This is one of two handles of a hand-held nail nipper, and it carries the hook that locks the tool. Take the handle pivot as datum, tool open, x forward, y outward, z up from the middle of the 8 mm thick head. The pivot is a 5 mm shoulder with a 7 mm head sunk 0.8 mm below; the partner's lug, 5 mm in radius, fills the head above z = −1. A jaw's 3 mm fork, of 4.2 mm end radius, turns on a 3 mm rivet at (14, 7.7); the jaw's shoulder meets the handle's at (14, 12.6) and stops the opening. A barrel spring, about 9.4 mm across with 4.5 mm ends, pushes outward at (−14.7, 16.5). The 2 mm thick hook swings on a 2 mm pin at (−85.5, 30.3), pressed by a 1 mm wire anchored at x = −67.5. A gloved, wet hand presses 300 N at (−54, 36). The handle swings 11.6° inward, and may reach 100 mm back and 45 mm out. It is steam sterilised; 20,000 a year.

The handle needs strength in a curved, slender shape, and at 20,000 a year a drop forging in stainless 420 pays. It is milled, hardened to 44 HRC and ground on its bores and joint faces.

The lug is 3 mm thick and sits below the partner's. A 2.9 mm tongue enters the jaw's fork. A round bay of 9.5 mm radius clears the spring, whose end sits in a 6 mm seat. The section over that seat is the most stressed: with the tool shut the hand acts 42 mm behind it, so the seat's rim sees 300 N × 42 mm / 29 mm³ = 430 MPa, against a yield of roughly 1,100 MPa.

The grip is up to 11.5 mm thick with a crowned back, and a cross-hatch 0.3 mm deep holds a wet glove. A 2.2 mm slot takes the hook and runs forward as a groove for the wire, whose leg sits in a 1.05 mm hole. A bridge left at the slot's rear outer corner stops the hook when it is flipped back.

The part in FreeCAD (millimetres):

```python
"""Latch handle."""

import FreeCAD as App
import Part
from FreeCAD import Vector
from math import acos, atan2, cos, degrees, radians, sin, sqrt, tan

SIDE_PIVOT = Vector(14, 7.7)
HALF = 4  # half the thickness of the head
LUG_R, TAIL_R, PLAY = 5, 4.2, 0.12
CORNER_R = 0.8  # inside corners of the joints
LAP_PLAY = 0.02
LAP_Z = -1  # the lugs meet below the mid plane, so that the tapped one is the thicker
TONGUE_R = 3.3
TONGUE = 2.9
SEAM_ANGLE = 10  # the shoulders touch at their roots and gape outward
KNUCKLE = Vector(-CORNER_R, sqrt((TAIL_R + CORNER_R) ** 2 - CORNER_R**2))  # centre of that root, from the side pivot
SHOULDER_D = 5
HEAD_D = 7
HEAD_SUNK = 0.8
HEAD_BORE = HEAD_D + 0.2
RIVET_D = 3
PIN_D = 2
PIN_HEAD = 3.2
GRIP_CENTRE, GRIP_R, GRIP_ARC = Vector(-68, -29.5), 67, (115, 53)
NECK_RUN, NECK_R = 6, 8
NECK = [(-9.5, 23, 18), (4.5, 13, 8), (22, 15.4, 0)]
GRIP_INSIDE = [Vector(-22, 11.8), Vector(-52, 29), Vector(-79.5, 32.3)]
BOSS = [(-83, 27.5, 4), (-88, 27.5, 3), (-89.8, 31, 4), (-89.8, 40, 0)]
BOSS_ROOT_R = 3.5
GRIP_SIDE = [(-92, 3.5, 0), (-64, 6.2, 180), (-20, HALF, 60), (20, HALF, 0)]  # x, half the height, radius
CROWN_R, GRIP_EDGE_R, BEVEL = 8, 1.5, 0.5
BAY, BAY_R, BAY_TOOTH = Vector(-15.3, 5.5), 9.5, 2.4
LAP_RELIEF, RELIEF_W = 0.2, 2  # sunk behind the lap, where the other handle swings over it
RELIEF_END = Vector(-sqrt((LUG_R + PLAY) ** 2 - BAY_TOOTH**2), BAY_TOOTH - RELIEF_W / 2)
NOSE = [Vector(12.6, 3.4), Vector(4, 1.5)]  # face toward the window
HATCH_ENDS, HATCH_COUNT = (55, 101.5), 17  # degrees about the grip's centre, and pitches between
HATCH_DEPTHS, BORDER_DEPTH, HATCH_CROWN_R, HATCH_REACH = (0.3, 0.35), 0.4, 10, 5.4
END_PIN = Vector(-85.5, 30.3)  # the latch's pivot; as the catch pin in the other handle
SLOT, SLOT_X, GROOVE_X, GROOVE_FLOOR = 2.2, -84.3, -67.5, 34.6
BRIDGE = Vector(-88.6, 32.7)  # closes the outer corner of the latch handle's fork, as the latch's rear stop
SPRING_X = -14.7
SEAT_Y, SEAT_D = 16.5, 6
CAM_FLAT = 2
WIRE_D = 1
WIRE_HOLE = WIRE_D + 0.05
WIRE_LEG = 4
WIRE_PRELOAD = 0.45
WIRE_CORNER = Vector(GROOVE_X, END_PIN.y + CAM_FLAT + WIRE_D / 2 - WIRE_PRELOAD)


def polar(r, angle):
    return Vector(r * cos(radians(angle)), r * sin(radians(angle)))


def tangent(point, centre, r, side):
    """Where a line from the point touches a circle."""
    arm = point - centre
    return centre + polar(r, degrees(atan2(arm.y, arm.x) + side * acos(r / arm.Length)))


def leaving(inside, toward, centre, r):
    """Where a line from a point inside a circle toward another point leaves the circle."""
    run = (toward - inside).normalize()
    arm = inside - centre
    along = arm.dot(run)
    return inside + run * (sqrt(along**2 - arm.dot(arm) + r**2) - along)


def row(point, radius=0):
    return point.x, point.y, radius


def rounded(rows):
    """The edges of a line from the first row to the last, with rounded corners."""
    edges = []
    at = Vector(*rows[0][:2])
    for before, (x, y, radius), after in zip(rows, rows[1:], rows[2:]):
        corner = Vector(x, y)
        if not radius:
            edges.append(Part.LineSegment(at, corner).toShape())
            at = corner
            continue
        back = (Vector(before[0], before[1]) - corner).normalize()
        on = (Vector(after[0], after[1]) - corner).normalize()
        half = back.getAngle(on) / 2
        start = corner + back * (radius / tan(half))
        middle = corner + (back + on).normalize() * (radius / sin(half) - radius)
        end = corner + on * (radius / tan(half))
        edges.append(Part.LineSegment(at, start).toShape())
        edges.append(Part.Arc(start, middle, end).toShape())
        at = end
    edges.append(Part.LineSegment(at, Vector(*rows[-1][:2])).toShape())
    return edges


def upright(edges, bottom, height):
    """An upright slab with that outline."""
    return Part.Face(Part.Wire(edges)).translated(Vector(0, 0, bottom)).extrude(Vector(0, 0, height))


def slot(rear, front, d):
    """A flat slot along x, whose round ends are centred at rear and front."""
    r = d / 2
    return Part.Face(Part.Wire([
        Part.LineSegment(Vector(rear, -r), Vector(front, -r)).toShape(),
        Part.Arc(Vector(front, -r), Vector(front + r, 0), Vector(front, r)).toShape(),
        Part.LineSegment(Vector(front, r), Vector(rear, r)).toShape(),
        Part.Arc(Vector(rear, r), Vector(rear - r, 0), Vector(rear, -r)).toShape(),
    ]))


def seam(side):
    """The shoulder of a jaw (side 1) or handle (side -1), from inside outward, about the open side pivot."""
    root = KNUCKLE + polar(CORNER_R, -side * SEAM_ANGLE)
    return [root + polar(run, 90 - side * SEAM_ANGLE) for run in (-2.5, 4)]


def bore(at, d, half):
    """An upright cylinder, which reaches so far above and below that place."""
    return Part.makeCylinder(d / 2, 2 * half, at - Vector(0, 0, half))


def countersinks(at, d, head, half):
    """The sunk mouths of an upright hole at that place, on the bottom and the top face."""
    bottom = Part.makeCone(d / 2, d / 2 + 1, 1, at + Vector(0, 0, (head - d) / 2 - half), Vector(0, 0, -1))
    return [bottom, bottom.mirror(Vector(), Vector(0, 0, 1))]


def grip_half(x):
    """Half the height of a handle at x, on the straight behind the crest of the grip."""
    (x0, z0, _), (x1, z1, _) = GRIP_SIDE[:2]
    return z0 + (x - x0) * (z1 - z0) / (x1 - x0)


def handle_flank():
    """The edges of the outer side of a handle, from the rear."""
    rear, middle, front = (GRIP_CENTRE + polar(GRIP_R, angle) for angle in (GRIP_ARC[0], sum(GRIP_ARC) / 2, GRIP_ARC[1]))
    neck = rounded([row(front), row(front + polar(NECK_RUN, GRIP_ARC[1] - 90), NECK_R), *NECK])
    return [Part.Arc(rear, middle, front).toShape(), *neck]


def grip_side_view():
    """A slab with the side view of a handle."""
    below = [(x, -z, radius) for x, z, radius in reversed(GRIP_SIDE)]
    outline = rounded([*GRIP_SIDE, *below, GRIP_SIDE[0]])
    return upright(outline, -50, 100).rotated(Vector(), Vector(1, 0, 0), 90)


def handle_back():
    """The crowned back of a handle."""
    flank = handle_flank()
    rear = GRIP_CENTRE + polar(GRIP_R, GRIP_ARC[0])
    inner = rounded([NECK[-1], (NECK[-1][0], -10, 0), (rear.x, -10, 0), row(rear)])
    slab = upright(flank + inner, -9, 18).translated(Vector(0, 1, 0)).common(grip_side_view())

    inset = sqrt(CROWN_R**2 - 7**2) - CROWN_R
    out = polar(1, GRIP_ARC[0])
    corners = [rear + out * x + Vector(0, 0, z) for x, z in ((inset, -7), (5, -7), (5, 7), (inset, 7))]
    profile = Part.Wire([*Part.makePolygon(corners).Edges, Part.Arc(corners[3], rear, corners[0]).toShape()])
    crown = Part.Wire(flank).makePipeShell([profile], True, False, 1)
    back = slab.cut(crown)
    # the edges in which the flank meets the top and the bottom
    edges = [
        edge
        for edge in back.Edges
        if abs(edge.CenterOfMass.z) > 3
        and edge.CenterOfMass.y > 0
        and abs(edge.tangentAt(edge.FirstParameter).x) > 0.5
    ]
    return back.makeFillet(GRIP_EDGE_R, edges)


def handle_plan():
    """Inner side, lug and tongue of a handle; the outer side lies beyond the crown."""
    root, shoulder = (SIDE_PIVOT + point for point in seam(-1))
    bay_end = BAY + Vector(BAY_R, 0)
    tongue_start = leaving(root, shoulder, SIDE_PIVOT, TONGUE_R)
    tongue_end = tangent(NOSE[0], SIDE_PIVOT, TONGUE_R, 1)
    lug_start = leaving(NOSE[1], NOSE[0], Vector(), LUG_R)
    lug_end = tangent(bay_end, Vector(), LUG_R, 1)
    outline = [
        Part.Arc(*GRIP_INSIDE).toShape(),
        *rounded([row(GRIP_INSIDE[-1]), *BOSS]),
        *rounded([BOSS[-1], (shoulder.x, BOSS[-1][1], 0), row(shoulder), row(tongue_start)]),
        Part.Arc(tongue_start, SIDE_PIVOT + polar(TONGUE_R, 0), tongue_end).toShape(),
        *Part.makePolygon([tongue_end, NOSE[0], lug_start]).Edges,
        Part.Arc(lug_start, Vector(0, -LUG_R), lug_end).toShape(),
        *Part.makePolygon([lug_end, bay_end, BAY, GRIP_INSIDE[0]]).Edges,
    ]
    plan = upright(outline, -8, 16).cut(bore(BAY, 2 * BAY_R, 8))
    for corner, radius in (
        (NOSE[1], CORNER_R),
        (root, CORNER_R),
        (GRIP_INSIDE[-1], BOSS_ROOT_R),
    ):
        edge = min(plan.Edges, key=lambda edge: (edge.CenterOfMass - corner).Length)
        plan = plan.makeFillet(radius, [edge])
    return plan


def handle_recess():
    """Room for the other handle's lug, above the lap."""
    floor = LAP_Z - LAP_PLAY / 2
    outline = Part.makePolygon(
        [*NOSE, Vector(0, BAY_TOOTH), Vector(-7, BAY_TOOTH), Vector(-7, -7), Vector(NOSE[0].x, -7), NOSE[0]]
    )
    return upright(outline.Edges, floor, 2 * HALF).fuse(
        Part.makeCylinder(LUG_R + PLAY, 2 * HALF, Vector(0, 0, floor))
    )


def latch_grooves():
    """Rear x, front x and floor of the latch handle's fork, of the wire's groove, and of the opening behind the hub."""
    return [(BRIDGE.x - 3, GROOVE_X, BRIDGE.y), (BRIDGE.x + SLOT / 2, GROOVE_X, GROOVE_FLOOR), (BRIDGE.x + SLOT / 2, SLOT_X - SLOT / 2, GROOVE_FLOOR + 1)]


def handle_socket():
    """Room for a jaw's cheek, above the tongue."""
    knuckle = SIDE_PIVOT + KNUCKLE
    start, middle, end = (knuckle + polar(CORNER_R, SEAM_ANGLE - turn) for turn in (90, 45, 0))
    outline = [
        Part.Arc(start, middle, end).toShape(),
        *Part.makePolygon(
            [end, knuckle + polar(7, SEAM_ANGLE), SIDE_PIVOT + Vector(6, -6), NOSE[0], SIDE_PIVOT, start]
        ).Edges,
    ]
    return upright(outline, TONGUE / 2, HALF).fuse(
        Part.makeCylinder(TAIL_R + PLAY, HALF, SIDE_PIVOT + Vector(0, 0, TONGUE / 2))
    )


def hatch_cuts():
    """Start, middle and end of the bottom of each cut, over the grip's centre: x along the chord, y outward."""
    end = GRIP_R * sin(radians((HATCH_ENDS[1] - HATCH_ENDS[0]) / 2))
    pitch = 2 * end / HATCH_COUNT

    def bottom(x, z, depth):
        return Vector(x, sqrt((GRIP_R - depth - HATCH_CROWN_R + sqrt(HATCH_CROWN_R**2 - z**2)) ** 2 - x**2), z)

    cuts = [[bottom(x, z, BORDER_DEPTH) for z in (-HATCH_REACH, 0, HATCH_REACH)] for x in (-end, end)]
    for slope, depth in zip((1, -1), HATCH_DEPTHS):
        for k in range(HATCH_COUNT):
            x0 = (k + 0.5) * pitch - end
            first, last = max(x0 - HATCH_REACH, -end), min(x0 + HATCH_REACH, end)
            cuts.append([bottom(x, slope * (x - x0), depth) for x in (first, (first + last) / 2, last)])
    return cuts


HATCH_PLACE = App.Placement(GRIP_CENTRE, App.Rotation(Vector(0, 0, 1), sum(HATCH_ENDS) / 2 - 90))


def vee(points):
    """A 90 degree cut whose bottom is the arc through three points."""
    start, _, end = points
    centre = Part.Circle(*points).Center
    out = (start - centre).normalize()
    axis = out.cross(end - centre).normalize()
    profile = Part.makePolygon([start, start + out + axis, start + out - axis, start])
    return Part.Face(profile).revolve(centre, axis, degrees(out.getAngle(end - centre)))


def handle_blank():
    """All that the two handles have in common."""
    blank = handle_plan().common(grip_side_view())
    # the upright faces of the grip's inner side and of the boss
    sides = [
        face
        for face in blank.Faces
        if face.BoundBox.ZLength > 6
        and face.CenterOfMass.x < BAY.x - BAY_R
        and face.CenterOfMass.y < BOSS[-1][1] - 1
    ]
    edges = [edge for face in sides for edge in face.Edges if abs(edge.CenterOfMass.z) > 3]
    blank = blank.makeChamfer(BEVEL, edges).common(handle_back())
    blank = blank.cut(countersinks(BAY, 2 * BAY_R - 0.4, 2 * (BAY_R + BEVEL), HALF))
    socket = handle_socket()
    blank = blank.cut(socket).cut(socket.mirror(Vector(), Vector(0, 0, 1))).cut(bore(SIDE_PIVOT, RIVET_D, HALF))
    # spring seat
    blank = blank.cut(Part.makeCylinder(SEAT_D / 2, BAY_R / 2, Vector(SPRING_X, SEAT_Y, 0), Vector(0, -1, 0)))
    half = grip_half(END_PIN.x)
    blank = blank.cut(bore(END_PIN, PIN_D, 2 * half))
    return blank.cut(countersinks(END_PIN, PIN_D, PIN_HEAD, half))


# the lap, whose round face stands above the floor behind it
relief = slot(RELIEF_END.x - 2 * RELIEF_W, RELIEF_END.x, RELIEF_W)
relief = relief.translated(Vector(0, RELIEF_END.y, LAP_Z - LAP_PLAY / 2 - LAP_RELIEF))
handle = (
    handle_blank()
    .cut(handle_recess())
    .cut(bore(Vector(), SHOULDER_D, 2 * HALF))
    .cut(bore(Vector(0, 0, -HALF), HEAD_BORE, HEAD_SUNK))
    .cut(relief.extrude(Vector(0, 0, 2 * LAP_RELIEF)))
)
for rear, front, floor in latch_grooves():
    groove = slot(rear, front, SLOT).rotated(Vector(), Vector(1, 0, 0), 90).translated(Vector(0, floor, 0))
    handle = handle.cut(groove.extrude(Vector(0, -10, 0)))
# takes the latch spring's leg
handle = handle.cut(Part.makeCylinder(WIRE_HOLE / 2, WIRE_LEG, WIRE_CORNER, Vector(0, 1, 0)))
hatching = [vee([HATCH_PLACE.multVec(point) for point in cut]) for cut in hatch_cuts()]

result = handle.removeSplitter().cut(hatching)
Part.show(result)
```
